Three motor wires pass from an open, wet motor down into a sealed electronics room, and this part seals the passage and guards the wires from metal edges. Heights run from the top of the room's deck, which is 2.5 mm thick and has a 27 x 9 mm slot with 3.2 mm corners. The motor's floor covers the slot between z = 1.6 and 3.6, with a round-ended opening of 25 x 7 mm in line with it. Three round terminals, 5 mm across and 9 mm apart, come up from below to z = 0.3; from each a 3.2 mm sleeve of wires runs on upward. The place is warm, wet with spray chemicals and shaken in flight. Yearly need: 15,000.

Heat, chemicals and a part that must be stretched into place point to silicone, pressed in a mould that parts under the lip.

The lip does the main sealing. It is 30 x 12 mm and 2 mm thick, but the motor's floor leaves only 1.6 mm, so screwing the motor down squeezes it by 20 %. No separate fastening is needed.

Below the lip, a shank 0.3 mm larger than the slot grips the deck and reaches down to z = -4.5. Its three pockets, 4.7 mm across and 4.8 mm deep, hold the 5 mm terminals upright and in pitch. The wire holes above are 2.9 mm, a tenth smaller than the sleeves, so they close on them.

Above the lip, a 25.3 x 7.3 mm neck lines the motor's opening and ends at z = 4.6, 1 mm above the metal, so the wires can't chafe on its edge. Both ends are chamfered by 0.6 mm for pushing in.

CAD program (build123d, mm):

```python
"""Deck grommet. Origin: the middle of the face that lies on the deck. The motor's floor squeezes the lip."""

from build123d import *

HOUSING_H = 22
BARREL_D = 39
PHASE_PITCH = 9
DECK_SLOT_L = 27
DECK_SLOT_W = 9
DECK_SLOT_R = 3.2
HALF_H = HOUSING_H / 2
BARREL_R = BARREL_D / 2
GROMMET_GRIP = 0.3
GROMMET_LIP = 1.5
GROMMET_LIP_T = 2
GROMMET_NOSE = 1.2
LEAD_GRIP = 0.9  # a grommet's hole, as a share of its lead
LINER_L, LINER_W, LINER_H, PHASE_D = 25, 7, 4.6, 3.2  # the neck, which lines the opening in the motor's floor, and the diameter of a wire sleeve
TERMINAL_W = 5
PHASE_TERMINAL_L = 14
PHASE_POCKET = 4.8
BOARD_T = 1.6
BOARD_RISE = 6.7
ARM_Z = BARREL_R
RIM_Z, DECK_Z = ARM_Z - HALF_H, ARM_Z + HALF_H
BOARD_Z = RIM_Z + BOARD_RISE
BOARD_TOP = BOARD_Z + BOARD_T


def deck_slot_plan(grow=0):
    with BuildSketch() as plan:
        RectangleRounded(DECK_SLOT_W + 2 * grow, DECK_SLOT_L + 2 * grow, DECK_SLOT_R + grow)
    return plan.sketch


foot = BOARD_TOP + PHASE_TERMINAL_L - PHASE_POCKET - DECK_Z
with BuildPart() as grommet:
    extrude(deck_slot_plan(GROMMET_LIP), GROMMET_LIP_T)
    with BuildSketch():
        SlotOverall(LINER_L + GROMMET_GRIP, LINER_W + GROMMET_GRIP, rotation=90)
    extrude(amount=LINER_H)
    extrude(deck_slot_plan(GROMMET_GRIP / 2), foot)
    for end in (0, -1):
        chamfer(grommet.edges().group_by(Axis.Z)[end], GROMMET_NOSE / 2)
    with BuildSketch(Plane.XY.offset(foot)), GridLocations(0, PHASE_PITCH, 1, 3):
        Circle((TERMINAL_W - GROMMET_GRIP) / 2)
    extrude(amount=PHASE_POCKET, mode=Mode.SUBTRACT)
    with GridLocations(0, PHASE_PITCH, 1, 3):
        Hole(LEAD_GRIP * PHASE_D / 2)

result = grommet.part
```
